A linear actuator swings open the lid of our vacuum chamber. Design the piece that joins its rod to the lid; it also carries the tongue of the lid's safety switch.

Datum: the axis of the rod's 10 mm clevis pin with the lid shut, the pin lying along y, z up. The clevis has a slot 6.2 mm wide, with its floor 10.5 mm below the pin and its cheeks reaching 12.5 mm above it. It turns 44 degrees relative to the lid as this opens.

The aluminium lid begins at y = 35, and its top face is at z = 65. It has M12 threads, 23 mm deep, at x = ±20, y = 60 and 90. The switch tongue needs a downward face at z = 35, with two M4 screws at x = -22 and -10, y = 19.

The actuator can push or pull with 6 kN. Nothing may flake off it into the open chamber. We build 12 machines a year.

The rod pushes 35 mm outside the lid's edge, so the bracket is a cantilever: a 25 mm plate on the lid, a heel hanging in front of the edge, and a blade under it for the clevis. It is milled from one block of stainless 304, so no weld lies in the lid's load path and no paint is needed.

The blade is 6 mm thick for the 6.2 mm slot. Its eye has a 10 mm radius, which clears the slot's floor by 0.5 mm at every angle. Through the hole 9.9 x 6 mm remains: 6,000 / 59 = 101 MPa, about half of yield. The blade is loaded most with the lid open, when the rod acts at 44 degrees and bends it too. At its neck, 18 mm above the pin and 24 mm wide, bending gives 6,000 x sin 44° x 18 / (6 x 24² / 6) = 130 MPa and the force along the blade 6,000 x cos 44° / (24 x 6) = 30 MPa: together 160 MPa, about three quarters of yield, so it holds.

The plate bends most at the first screws, where 85 - 27 = 58 mm of width is left: 6,000 x 60 / (58 x 25² / 6) = 60 MPa.

The heel ends at z = 35, where the switch tongue needs its face, and is tapped there for its two screws. It stops 8 mm short of the lid's edge.

The part in build123d (millimetres):

```python
"""Lid bracket."""

import math
from build123d import *

VESSEL_Z = 985
CHAMBER_L = 1500
CHAMBER_H = 215
CHAMBER_Y = 1000
CHAMBER_TOP = VESSEL_Z + CHAMBER_H
TOP_PLATE = 35
PLATE_TOP = CHAMBER_TOP + TOP_PLATE
ACTUATOR_X = 75
ACTUATOR_Y = 215
ACTUATOR_ZS = (695, 1170)
LID_SWITCH_X = ACTUATOR_X - 40
LID_SWITCH_Z = ACTUATOR_ZS[1] + 35
BRACKET_HOLES = [(-20, 60), (20, 60), (-20, 90), (20, 90)]
COARSE = {3: 0.5, 4: 0.7, 5: 0.8, 6: 1, 8: 1.25, 10: 1.5, 12: 1.75, 16: 2}
CENTRE, CUT = [(0, 0)], Mode.SUBTRACT


def spot(axis, u, v, along):
    return {"Z": (u, v, along), "X": (along, u, v), "Y": (u, along, v)}[axis]


def around(centres, pattern):
    return [(u + du, v + dv) for u, v in centres for du, dv in pattern]


def block(x0, x1, y0, y1, z0, z1, mode=Mode.ADD):
    with Locations(((x0 + x1) / 2, (y0 + y1) / 2, (z0 + z1) / 2)):
        Box(abs(x1 - x0), abs(y1 - y0), abs(z1 - z0), mode=mode)


def raise_sketch(sketch, a, b, axis="Z", mode=Mode.ADD):
    plane = {"Z": Plane.XY.offset(a), "X": Plane.YZ.offset(a), "Y": Plane.XZ.offset(-a)}[axis]
    extrude(plane * sketch, amount=abs(b - a), dir=spot(axis, 0, 0, math.copysign(1, b - a)), mode=mode)


def boss(d, a, b, at=CENTRE, axis="Z", mode=Mode.ADD):
    with BuildSketch() as section:
        with Locations(*at):
            Circle(d / 2)
    raise_sketch(section.sketch, a, b, axis, mode)


def drill(d, a, b, at=CENTRE, axis="Z"):
    boss(d, a, b, at, axis, CUT)


def tap(thread, a, b, at=CENTRE, axis="Z"):
    """A blind thread from the face at a to b, and the core hole under it; thread is a metric size, or diameter and pitch."""
    d, pitch = thread if isinstance(thread, tuple) else (thread, COARSE[thread])
    drill(d, a, b, at, axis)
    drill(core_size(d, pitch), a, b + math.copysign(math.ceil(2 * pitch), b - a), at, axis)


def core_size(d, pitch):
    return round(d - pitch, 1)


LID_SWITCH_AXIS, TONGUE_HOLES = [(0, 16)], [(18, 0), (30, 0)]
TONGUE_AT = (LID_SWITCH_X - ACTUATOR_X, CHAMBER_Y - CHAMBER_L / 2 - LID_SWITCH_AXIS[0][1] - ACTUATOR_Y)


def actuator_tongue(root):
    """The blade for the actuator's clevis: its eye at the origin, its root at z = root."""
    neck, sunk = math.copysign(18, root), root + math.copysign(1, root)
    half = [(10, 0), (12, neck), (20, root), (25, root), (25, sunk)]
    with BuildSketch() as section:
        Polygon(*half, *[(-x, z) for x, z in half[::-1]], align=None)
        fillet([corner for corner in section.vertices() if 11 < abs(corner.X) < 21], 5.5)
    raise_sketch(section.sketch, -3, 3, "Y")
    boss(20, -3, 3, axis="Y")
    drill(10.1, -3, 3, axis="Y")


seat, heel = PLATE_TOP - ACTUATOR_ZS[1], LID_SWITCH_Z - ACTUATOR_ZS[1]
with BuildPart() as part:
    block(-50, 35, -15, 105, seat, seat + 25)
    block(-50, 35, -15, 27, heel, seat)  # its underside carries the lid switch's tongue
    tap(4, heel, heel + 9, around([TONGUE_AT], TONGUE_HOLES))
    actuator_tongue(heel)
    drill(13.5, seat, seat + 25, BRACKET_HOLES)

result = part.part
```
